Insulator that holds eight spring contacts in an RJ45 jack and stops the plug, which arrives with 20 N. UL 94 V-0; 500,000 a year.

From the port's face (y) and the nose's underside (z):
- The port, 11.9 wide with its roof at z = 10.5, opens at y = 7.7 into a room 12.8 wide, z = 1 to 15.1. The room continues above the port, 11.9 wide, forward to y = 1. A metal ledge there slopes from y 1.0, z 11.5 to y 1.6, z 10.75.
- The board's front is at y = 10.2; tails are soldered in it. The tails of eight wire terminals stand 0.5 out of this front, at x = ±4.4 and z = 3.85, 6.65, 9.45 and 12.25.
- Contacts: strip 0.35 x 0.5, but 0.65 wide round the loops, pitch 1.02, tails at z = 11.3 and 13.2 in turn. Loops reach z = 13.95; free ends at y = 8.6, z = 8.6 move upward.
- The plug stops at y = 7.7, but its nose, under 6.3 wide and below z = 6.8, runs on to y = 9.9.
- Earthing springs end at y = 8.55, x = ±6.2, z = 7.1, 4.4 high.

Fine slots beside soldered metal want a stiff plastic that takes heat: glass-filled PBT, V-0, moulded with the pull along the jack.

A comb wall 0.9 thick stops the plug and is cut away for its nose. Slots 0.6 wide leave 0.42 between contacts; ramps lift each free end onto its seat during assembly, and there is 1.3 of height above for its travel. Higher up the wall is 1.6 thick. Its tail holes are 0.32 high, so the 0.35 strip is gripped, and funnelled at the front.

A hood reaches forward over the loops, with a roof 0.95 thick. Its side cheeks continue the port's roof and guide the plug; bevels at their front clear the metal ledge and lead the plug in. Ramps at the sides pass under the earthing springs and back them. The feet end 0.6 above the floor, which leaves room for the gate's stub.

CAD program (FreeCAD, mm):

```python
"""Contact carrier."""

from math import cos, radians, sin, tan

import FreeCAD as App
import Part
from FreeCAD import Vector

DRAFT = 0.5
PLAY = 0.05
FIT = 0.1
PORT_W, PORT_H, PORT_Z = 11.9, 6.8, 3.7
NOTCH_W = 6.3
CATCH_Y = 1.6
PLUG_DEPTH, PITCH, PLUG_NOSE_TOP = 6.1, 1.02, 6.8
BROW_T = 1  # the wall above the port; it leaves 0.55 of air between shield and contacts
LEDGE_H, LEDGE_LAND = 1, 0.25  # a ledge behind that wall, bevelled to leave the same air
PORT_TOP, PLUG_STOP = PORT_Z + PORT_H, CATCH_Y + PLUG_DEPTH
GROOVE_Z = 7.1
ROOM_Z, ROOM_TOP, ROOM_R = 1, 15.1, 0.4
BOARD_Y = 10.2
BOARD_W = 12.7
CONTACT_T = 0.35
CONTACT_W = 0.5
CONTACT_ANGLE = 22
KNEE_Y, KNEE_Z, LOW_Z, HIGH_Z = 1.75, 11.35, 11.3, 13.2
TAIL_GRIP = 0.03
COMB_T, COMB_SLOT_W, COMB_LIFT, COMB_RAMP = 0.9, 0.6, 1.5, 0.5
CARRIER_WALL, LEAD_IN = 1, 0.25
HOOD_T, CHEEK_X, BOSS_END = 0.95, 4.6, 9.3
GATE_ROOM = 0.6  # under the carrier's feet, for the vestige of its gate
TIP_Y = PLUG_STOP + COMB_T
CONTACT_X = [(n - 3.5) * PITCH for n in range(8)]
CONTACT_HOLES = [(x, HIGH_Z if n % 2 else LOW_Z) for n, x in enumerate(CONTACT_X)]
FINGER_HEEL = (6.2, TIP_Y - PLAY)
FINGER_HEAD = 4.4


def contact_z(y):
    return KNEE_Z - (y - KNEE_Y) * tan(radians(CONTACT_ANGLE))


def both_sides(half):
    """An outline, from the points of its right half."""
    return [*half, *[(-x, y) for x, y in reversed(half)]]


def rounded(width, z0, z1, y, r):
    """A rectangle with rounded corners, square to the axis at y."""
    x = width / 2 - r
    corners = []
    for n, (cx, cz) in enumerate([(x, z1 - r), (-x, z1 - r), (-x, z0 + r), (x, z0 + r)]):
        angles = [radians(90 * n + a) for a in (0, 45, 90)]
        corners.append([Vector(cx + r * cos(a), y, cz + r * sin(a)) for a in angles])
    edges = []
    for n, corner in enumerate(corners):
        edges.append(Part.Arc(*corner).toShape())
        edges.append(Part.LineSegment(corner[2], corners[(n + 1) % 4][0]).toShape())
    return Part.Wire(edges)


def bar(width, z0, z1, y0, y1, taper=0, r=0):
    """A bar along the axis, with these sizes at y0, that narrows by taper toward y1."""
    if not r:
        return Part.makeBox(width, y1 - y0, z1 - z0, Vector(-width / 2, y0, z0))
    outline = rounded(width, z0, z1, y0, r)
    if not taper:
        return Part.Face(outline).extrude(Vector(0, y1 - y0, 0))
    inset = abs(y1 - y0) * tan(radians(taper))
    end = rounded(width - 2 * inset, z0 + inset, z1 - inset, y1, r - inset)
    return Part.makeLoft([outline, end], True, True)


def prism(points, width, x=0):
    """A side outline (y, z), drawn out across the jack."""
    outline = [Vector(x - width / 2, y, z) for y, z in points]
    return Part.Face(Part.makePolygon(outline + outline[:1])).extrude(Vector(width, 0, 0))


low, top, inside = ROOM_Z + GATE_ROOM, ROOM_TOP - PLAY, BOARD_W - 2 * CARRIER_WALL

# Comb wall, which stops the plug and clears its nose; a boss holds the tails, and rims carry the board
carrier = (
    bar(BOARD_W, low, top, PLUG_STOP, BOARD_Y, r=ROOM_R)
    .cut(bar(inside, low, top - HOOD_T, BOSS_END, BOARD_Y))
    .cut(bar(inside, low, PORT_TOP, TIP_Y, BOSS_END))
    .cut(bar(NOTCH_W, low, PLUG_NOSE_TOP, PLUG_STOP, BOARD_Y))
)

# Ramps, which pass under the shield fingers' heels and back them
x, y = FINGER_HEEL
reach = FINGER_HEAD / 2 + LEAD_IN
outline = [
    Vector(px, py, GROOVE_Z - reach)
    for px, py in [(x - FIT - LEAD_IN, PLUG_STOP), (BOARD_W, PLUG_STOP), (BOARD_W, y + PLAY), (x - FIT, y + PLAY)]
]
ramp = Part.Face(Part.makePolygon(outline + outline[:1])).extrude(Vector(0, 0, 2 * reach))
carrier = carrier.cut(ramp).cut(ramp.mirror(Vector(0, 0, 0), Vector(1, 0, 0)))

# Hood over the contacts; its cheeks guide the plug
carrier = carrier.fuse(bar(PORT_W, PORT_TOP, top, PLUG_STOP, BROW_T + PLAY, DRAFT, ROOM_R))
carrier = carrier.cut(bar(2 * CHEEK_X, PORT_Z, top - HOOD_T, PLUG_STOP, BROW_T, -DRAFT, ROOM_R))

# Bevels, which clear the housing's ledge and lead the plug in
bevel = [(BROW_T, PORT_TOP), (CATCH_Y + LEDGE_LAND + FIT, PORT_TOP), (BROW_T, PORT_TOP + LEDGE_H + 2 * FIT)]
carrier = carrier.cut(prism(bevel, BOARD_W))

# Comb slots, whose ramps lift the tips onto their seats, and funnelled holes for the tails
seat = contact_z(TIP_Y) - CONTACT_T / 2
slot = [(PLUG_STOP, seat - COMB_RAMP), (TIP_Y - LEAD_IN, seat), (TIP_Y, seat), *[(y, contact_z(y) + COMB_LIFT) for y in (TIP_Y, PLUG_STOP)]]
for x in CONTACT_X:
    carrier = carrier.cut(prism(slot, COMB_SLOT_W, x))
half = (CONTACT_T - TAIL_GRIP) / 2
hole = both_sides([(half + LEAD_IN, PLUG_STOP), (half, PLUG_STOP + 2 * LEAD_IN), (half, BOSS_END)])
for x, z in CONTACT_HOLES:
    carrier = carrier.cut(prism([(y, z + dz) for dz, y in hole], CONTACT_W, x))

result = carrier.removeSplitter()
Part.show(result)
```
